A battery module holds rows of eight lithium iron phosphate cells, pressed together face to face. Design the sheet that fills each gap between two cells.

- If a cell fails, its wall gets too hot for plastic foam. The sheet must slow that heat on its way to the next cell.
- A cell is 50 mm thick, 160 mm wide and 115 mm high to its shoulder. Its upright edges are rounded to 3 mm.
- The gap is 2 mm wide once the row is pressed.
- A steel band holds the row together with 4.1 kN. Cells thicken as they age, and the sheet must give way to them.
- Film is wrapped tightly round the row's sides, and a plastic tray lies on the shoulders. The sheet must not push either of them away.
- We need 308,000 a year.

The sheet has to insulate when hot and still be springy. Felt of ceramic fibre with silica aerogel does both, and it doesn't melt as a foam would.

It is 2.5 mm thick when free, and the row squeezes it by a fifth to fill the 2 mm gap. The pressure on it is 4,100 N/(158 × 113 mm) = 0.23 MPa, so I need a grade that yields by a fifth at that pressure. A much harder felt would pass the cells' swelling straight on to the band.

The outline is 158 × 113 mm, which leaves it 1 mm inside the cell all round. A sheet laid slightly askew then still clears the film and the tray. It covers the whole 154 mm width of the cell's flat face between its rounded edges.

A plain rectangle of soft sheet suits a steel-rule die, which is cheap and quick enough for 308,000 a year.

The part in OpenSCAD (millimetres):

```openscad
// Cell barrier. Ceramic fibre felt with silica aerogel: it keeps a failed cell's heat from the next, and gives as they swell.

$fn = 96;

CELL_W = 160;
CELL_H = 115;
BARRIER_T = 2.5;

module barrier() {
    translate([-BARRIER_T / 2, 1 - CELL_W / 2, 1])
        cube([BARRIER_T, CELL_W - 2, CELL_H - 2]);
}

barrier();
```
